- Closes the electronics bay of a four-rotor drone from above and braces its arms. 120 a year, outdoors, under a canopy.
- Origin at the plate's centre; x right, y rearward.
- Four arm roots below, on the diagonals: M4 threads at 99 and 178 mm radius, 16.5 mm to each side.
- Each root pushes inward with 1.5 kN at full thrust.
- The canopy is held at (±131, ±45) on M4 self-clinching standoffs. Its foam seal needs a flat band 141 to 147 mm from the centre lines, and 167 to 173 mm from the centre across the cut corners.
- An antenna mast's foot stands at (0, -112), held by an M6 screw from below.
- M4 screws with 7.6 mm heads lie underneath at (±114.4, ±72) and (±132.4, ±72). A driver must reach them.
- A circuit board 124 mm square, corners cut at 72 mm, must lift out from the middle.
- Room: 303 mm square inside the canopy, with corners cut 195 mm from the centre.

The board has to come out, yet the arms push inward, so the plate becomes a ring. The opening is an eight-sided hatch, 224 × 184 mm, with its slanting sides 84 mm from the centre. The board passes through, and about 13 mm remains between the hatch and the nearest arm screw holes.

The weakest place is the strip beside the hatch, 36 mm wide. Each side of the ring carries 1500 / √2 = 1.06 kN, acting 32 mm inside the strip's middle. In 1.9 mm sheet that gives 16 MPa of compression and 83 MPa of bending. 6061-T6 yields at about 240 MPa.

Buckling leaves less in hand. The strip is free for about 200 mm between the arm roots. Taken as 36 mm wide throughout, held stiffly at both ends and pressed along its middle, it buckles at 4π²EI / L² = 1.4 kN, only 1.3 times its load. It widens toward the roots, which helps; the bending and any give at the screws take away. So before the first flight all four arms of a frame must be loaded to 1.5 times full thrust, with the canopy off. If a strip bows, the plate must be made of 2.5 mm sheet, which raises the 1.4 kN to 3.2 kN.

Laser cutting makes hatch, outline and holes together without tooling. The standoffs' 7.1 mm holes are then reamed, and the plate is anodised.

Eight 9 mm holes let the leg screws and their driver through, so the landing gear comes off without opening the deck. The 296 mm outline supports the whole seal.

CAD program (OpenSCAD, mm):

```openscad
// Upper plate.

$fn = 96;

SHEET = 1.9;
M4_CLEAR = 4.5;
M6_CLEAR = 6.6;
ARM_Z = 474;
ARM_TURNS = [225, 315, 45, 135];  // near left, near right, far right, far left
SIDES = [1, -1];
SEAT_FROM = 93;
SEAT_L = 91;
SEAT_H = 23;
SEAT_RING = 12;
SEAT_SCREW = 16.5;
SEAT_ZS = [SEAT_RING / 2, SEAT_L - SEAT_RING / 2];
LOWER_Z = ARM_Z - SEAT_H - SHEET;
UPPER_PLATE = [148, 148, 189];
HATCH = [112, 92, 84];
DRIVER_HOLE = 9;
CANOPY_SCREW = [131, 45];
MAST_Y = -112;
SKID_X = 272;
SKID_Z = 16;
LEG_Y = 72;
SPLAY = 20;
LEG_REACH = (LOWER_Z - SKID_Z) / cos(SPLAY);  // along the leg, from the skid to the lower plate
CUP_EAR = 18;
CUP_X = SKID_X - LEG_REACH * sin(SPLAY);
M4_POST_D = 7.1;

// A rectangle whose corners are cut square to the arms.
function octagon_corners(size) =
    let (x = size[0], y = size[1], reach = size[2],
         a = reach * sqrt(2) - x, b = reach * sqrt(2) - y)
    [[x, -a], [x, a], [b, y], [-b, y], [-x, a], [-x, -a], [-b, -y], [b, -y]];

module octagon(size, radius) {
    offset(r = radius) offset(delta = -radius)
        polygon(octagon_corners(size));
}

// The plan position at radius r along an arm, and so far to its left.
module on_arm(turn, r, side = 0) {
    rotate(turn) translate([r, side]) children();
}

module corners(x, y) {
    for (sx = SIDES, sy = SIDES)
        translate([sx * x, sy * y]) children();
}

module seat_holes() {
    for (turn = ARM_TURNS, z = SEAT_ZS, side = SIDES)
        on_arm(turn, SEAT_FROM + z, side * SEAT_SCREW) circle(d = M4_CLEAR);
}

module cup_holes() {
    for (x = [CUP_X, CUP_X + CUP_EAR])
        corners(x, LEG_Y) circle(d = DRIVER_HOLE);
}

linear_extrude(height = SHEET)
    difference() {
        octagon(UPPER_PLATE, 8);
        octagon(HATCH, 4);
        seat_holes();
        corners(CANOPY_SCREW[0], CANOPY_SCREW[1]) circle(d = M4_POST_D);
        translate([0, MAST_Y]) circle(d = M6_CLEAR);
        cup_holes();
    }
```
